I need a 12,000 rpm rotor, 10,000 a year, washable in 70% ethanol. Heights are from its underside.

It drops onto a brass cone, 10 mm across at +3.5, narrowing 15° a side to +11.5. Two spring tabs at ±x, 9.4 to 11.2 mm out, 7.6 wide at the foot, narrowing 3° a side, and 18.5 high, drive it and hold it down with 1.2 mm barbs whose undersides rise outward at 30° from +11.6. A hub flange lies just below zero, out to 23.5 mm radius.

Together it takes at least ten 1.5/2 ml tubes (body 10.8, rim 13, 40 long) and two 8-strips (6.0 at the shoulder, rim 7, pitch 9, 21 long); each tube or strip is 3.5 g full. Tips need 8,000 g.

Loaded, keep 4 mm from a bowl with its floor at −23, 68 mm in radius there and 70 at its rim at +2, a tower of 37.5 mm radius up to −7.5 with a 6 mm rounded edge, and a dome of 75 mm radius at +19 and 63 at +35.

Each full tube pulls about 240 N, so the rotor has to be light, stiff and strong. Glass-filled nylon suits that, and can be moulded with most seats finished.

Twelve tube seats lie at 30 mm radius and 45°, which puts the tips 57 mm out, at 9,100 g. The strips ride above on four rails, so nothing sweeps beyond 65 mm.

The dish is 3.5 mm thick. Barrels below it carry each tube to 9.5 mm under its rim and join in one ring, which keeps a part-loaded dish from going oval. Part loads still need an overspeed test.

The tube bores are moulded as pockets, then drilled to 11.0 mm in a jig that holds the rotor on its cone seat. Strip seats need no drilling: each is a whole ring, 1.4 mm long, above an arch open underneath, so the mould pulls straight.

Two lips, with 30° tops like the barbs, catch the tabs. Windows below them leave the barbs free until the last 3 mm.

CAD program (build123d, mm):

```python
"""Rotor."""

import functools
import math
from build123d import *

DRAFT = 0.6
TUBE_ANGLE = 45
INSERT_D = 10
CONE_Z, CONE_H, CONE_ANGLE = 3.5, 8, 15  # the brass cone that centres and carries the rotor
TAB_X = 9.4
TAB_T = 1.8
TAB_W = 7.6
TAB_TAPER = 3
BARB = 1.2
BARB_SLOPE = 30
LIP_Z = 11.8
SLEEVE_R, SLEEVE_H, VENT_D, CUFF_R, CUFF_T = 7.2, 13.5, 5, 15.2, 2.2
ROTOR_T, LAND_Z, ROTOR_HALF, RAIL_HALF, ROTOR_H, BAND_Z = 3.5, 17.5, 48.5, 42.5, 27.5, 18
BAND_BEVEL, NOTCH_R, VALLEY_R = 3, 2, 7  # the strips' bores leave square through a bevel under the rails, and the rails meet in radii
TUBES, TUBE_R, TUBE_Z, TUBE_BORE, TUBE_LEAD, TUBE_DEPTH = 12, 30, 11, 11, 0.5, 15  # 1.5 and 2 ml tubes; drilled in a jig in place of slanted core pins
BARREL_R, BARREL_L, BARREL_T, BARREL_ROOT = 41.5, 9.5, 2.2, 3  # the barrels carry the tubes' overhang, and form one ring that keeps a part-loaded dish round
POCKET_R, POCKET, RELIEF_R, RELIEF = 35, (7, 3.4), 36.5, (8, 1.6)  # these core the ring out between the bores and over each
CORED_D, CORED_W, CORED_WEB = 10.6, 9.4, 2  # the two blind pockets that the drill joins
STRIP_R, STRIP_Z, STRIP_BORE, STRIP_LEAD, STRIP_PITCH, STRIP_T = 41.5, 22, 6.1, 0.15, 9, 3.5  # 0.2 ml PCR strips of 8, which hang by their rims
STRIP_RING, STRIP_ARCH, STRIP_DEPTH = 1.4, 6.2, 12  # a strip's tube passes a whole ring, and leans on an arch below it
UP = (Align.CENTER, Align.CENTER, Align.MIN)


def tan(degrees):
    return math.tan(math.radians(degrees))


TUBE_SEATS = [Rot(0, 0, 360 / TUBES * k) * Pos(TUBE_R, 0, TUBE_Z) * Rot(0, -TUBE_ANGLE, 0) for k in range(TUBES)]
STRIP_SEATS = [Rot(0, 0, 90 * k) * Pos(STRIP_R, 0, STRIP_Z) * Rot(0, -TUBE_ANGLE, 0) for k in range(4)]
STRIP_ROW = list(GridLocations(0, STRIP_PITCH, 1, 8))
STRIP_BORES = [seat * place for seat in STRIP_SEATS for place in STRIP_ROW]
ROTOR_PARTING = Plane.XY.offset(BAND_Z + BAND_BEVEL)
SHUT_OFF = Plane(Pos(0, 0, -STRIP_LEAD - STRIP_RING / 2) * Plane.YZ.rotated((0, TUBE_ANGLE + 3, 0)).location)  # where the mould's halves meet in a strip's bore


def turned(*points):
    """A solid of revolution about z through the points (r, z); (r, z, radius) rounds that corner."""
    with BuildPart() as body:
        with BuildSketch(Plane.XZ) as profile:
            Polygon(*[p[:2] for p in points], align=None)
            for r, z, radius in [p for p in points if len(p) == 3]:
                fillet(profile.vertices().sort_by_distance((r, z, 0))[0], radius)
        revolve()
    return body.part


def block(x0, x1, y0, y1, z0, z1, draft=0):
    """A box that narrows by its draft from z0 toward z1."""
    with BuildPart() as body:
        with BuildSketch(Plane.XY.offset(z0)), Locations(((x0 + x1) / 2, (y0 + y1) / 2)):
            Rectangle(x1 - x0, y1 - y0)
        extrude(amount=z1 - z0, taper=draft)
    return body.part


def level(body, z):
    """The edges that lie flat at a height."""
    return body.edges().filter_by(lambda edge: all(abs((edge @ t).Z - z) < 0.001 for t in (0, 0.3, 1)))


def edge_near(body, point):
    return min(body.edges(), key=lambda edge: edge.distance_to(point))


def frustum(sides, half0, z0, half1, z1):
    with BuildPart() as body:
        for half, z in ((half0, z0), (half1, z1)):
            with BuildSketch(Plane.XY.offset(z)):
                RegularPolygon(half, sides, major_radius=False, rotation=180 / sides)
        loft(ruled=True)
    return body.part


def hub_rooms():
    """What the rotor leaves free from below: the seat on the cone, and a window under each lip that clears the barb until the last 3 mm."""
    r, top, lip = INSERT_D / 2, CONE_Z + CONE_H + 0.5, TAB_X + TAB_T + 0.1
    seat = turned((0, 0), (r + 0.6, 0), (r + 0.25, 0.5), (r + 0.2, CONE_Z - 0.2 / tan(CONE_ANGLE)), (r - (top - CONE_Z) * tan(CONE_ANGLE), top), (0, top))
    with BuildPart() as window:
        with BuildSketch(Plane.XZ):
            Polygon((SLEEVE_R, 0), (lip + BARB + 0.3, 0), (lip + BARB + 0.2, LIP_Z - 2.3), (lip, LIP_Z - 0.2), (TAB_X + 0.5, LIP_Z - 0.2),
                    (TAB_X, ROTOR_T + 1.2), (SLEEVE_R + 0.2, ROTOR_T + 1.2), align=None)
        extrude(amount=TAB_W, both=True)
        add(block(0, 15, -TAB_W / 2 - 0.1, TAB_W / 2 + 0.1, 0, LIP_Z, TAB_TAPER), mode=Mode.INTERSECT)
    return [seat, window.part, Rot(0, 0, 180) * window.part]


def seat_bore(d, lead, length):
    """From its lead-in downward."""
    return turned((0, lead), (d / 2 + 2.1 * lead, lead), (d / 2, -lead), (d / 2, -length), (0, -length))


def open_arch(d, start, end, plane, lift=0):
    """What the mould's core can make of a slanted bore: round on top and open underneath, outside a nearly upright plane."""
    with BuildPart() as room:
        with BuildSketch(Plane.XY.offset(-end)):
            with BuildLine():
                arc = ThreePointArc([Vector(lift, 0) + Vector(d / 2, 0).rotate(Axis.Z, a) for a in (-88.5, 0, 88.5)])
                legs = [PolarLine(arc @ 1, d + lift, 178.5), PolarLine(arc @ 0, d + lift, 181.5)]
                Line(legs[0] @ 1, legs[1] @ 1)
            make_face()
        extrude(amount=end - start)
        split(bisect_by=plane)
    return room.part


@functools.cache
def rotor_blank():
    """A dish of twelve faces for the tubes and four rails for the strips, all square to their seats."""
    ring, rail, land, lip = TUBE_R - TUBE_Z, STRIP_R - STRIP_Z, LAND_Z - ROTOR_T, TAB_X + TAB_T + 0.1
    under_ring, under_rail, bevel = ring + ROTOR_T * math.sqrt(2), rail + STRIP_T * math.sqrt(2), ROTOR_HALF - BAND_BEVEL - BAND_Z
    with BuildPart() as pair:
        with BuildSketch(ROTOR_PARTING):
            RectangleRounded(2 * ROTOR_HALF, 2 * RAIL_HALF, 3.5)
        extrude(amount=ROTOR_H - BAND_Z - BAND_BEVEL, taper=1)
    with BuildPart() as rails:  # their round ends leave a notch at each corner
        add([pair.part, Rot(0, 0, 90) * pair.part])
        fillet([edge_near(rails, (x * RAIL_HALF, y * RAIL_HALF, STRIP_Z)) for x in (-1, 1) for y in (-1, 1)], NOTCH_R)
        mirror(about=ROTOR_PARTING)
        fillet(level(rails, ROTOR_H), 1)
        add(frustum(4, bevel + BAND_Z, BAND_Z, bevel + ROTOR_H, ROTOR_H), mode=Mode.INTERSECT)
    with BuildPart() as slopes:
        add(frustum(4, rail + LAND_Z, LAND_Z, rail + ROTOR_H, ROTOR_H))
        fillet(slopes.edges().group_by(Axis.Z)[1], VALLEY_R)
    foot, groove = TUBE_R - TUBE_Z + BARREL_L * math.sqrt(2), TUBE_R + TUBE_Z - (TUBE_BORE / 2 + BARREL_T) * math.sqrt(2)
    with BuildPart() as barrels:
        with BuildSketch():
            Circle(BARREL_R)
            with PolarLocations(POCKET_R, TUBES, 180 / TUBES):
                SlotOverall(*POCKET, mode=Mode.SUBTRACT)
            with PolarLocations(RELIEF_R, TUBES):
                SlotOverall(*RELIEF, rotation=90, mode=Mode.SUBTRACT)
        extrude(amount=BAND_Z, taper=-DRAFT)
        add(frustum(TUBES, foot, 0, foot + BAND_Z, BAND_Z), mode=Mode.INTERSECT)
        add(frustum(TUBES, groove, 0, groove - BAND_Z, BAND_Z), mode=Mode.SUBTRACT)
    with BuildPart() as coring:  # keeps the barrel's walls even, and leaves no weld line round its mouth
        Cylinder(CORED_D / 2, TUBE_DEPTH)
        split(bisect_by=Plane((0, 0, 0), z_dir=SHUT_OFF.z_dir), keep=Keep.BOTTOM)
        add(open_arch(CORED_W, CORED_WEB, TUBE_DEPTH, Plane(SHUT_OFF.z_dir * CORED_WEB, z_dir=SHUT_OFF.z_dir), (CORED_D - CORED_W) / 2))
    with BuildPart() as catch:
        with BuildSketch(Plane.XZ):
            Polygon((lip, ROTOR_T), (CUFF_R - 1, ROTOR_T), (CUFF_R - 1, LIP_Z + 0.7), (lip + 0.7 / tan(BARB_SLOPE), LIP_Z + 0.7), (lip, LIP_Z), align=None)
        extrude(amount=TAB_W / 2 - 0.7, both=True)
    with BuildPart() as rotor:
        add([rails.part, frustum(TUBES, under_ring, 0, under_ring + land, land), frustum(4, under_rail + land, land, under_rail + BAND_Z, BAND_Z)])
        add(barrels.part)
        fillet(level(rotor, (groove - under_ring) / 2), BARREL_ROOT)
        add(frustum(TUBES, ring + ROTOR_T, ROTOR_T, ring + LAND_Z, LAND_Z), mode=Mode.SUBTRACT)
        add(slopes.part, mode=Mode.SUBTRACT)
        add(turned((0, 0), (SLEEVE_R + 0.05, 0), (SLEEVE_R - 0.2, SLEEVE_H, 1), (0, SLEEVE_H)))
        add(turned((CUFF_R - CUFF_T - 0.15, 0), (CUFF_R + 0.15, 0), (CUFF_R, LIP_Z + 1), (CUFF_R - CUFF_T, LIP_Z + 1)))
        fillet(level(rotor, ROTOR_T) + level(rotor, LAND_Z).sort_by(SortBy.LENGTH)[-4:], ROTOR_T / 2)
        with PolarLocations(0, 2):
            add(catch.part)
        add(hub_rooms(), mode=Mode.SUBTRACT)
        with Locations(*TUBE_SEATS):
            add(coring.part, mode=Mode.SUBTRACT)
        with Locations(*STRIP_BORES):
            add(seat_bore(STRIP_BORE, STRIP_LEAD, STRIP_DEPTH / 2) + open_arch(STRIP_ARCH, STRIP_LEAD + STRIP_RING, STRIP_DEPTH, SHUT_OFF), mode=Mode.SUBTRACT)
    return rotor.part


with BuildPart() as rotor:
    add(rotor_blank())
    Cylinder(VENT_D / 2, ROTOR_H, align=UP, mode=Mode.SUBTRACT)  # where the sprue stood
    with Locations(*TUBE_SEATS):
        add(seat_bore(TUBE_BORE, TUBE_LEAD, TUBE_DEPTH), mode=Mode.SUBTRACT)

result = rotor.part
```
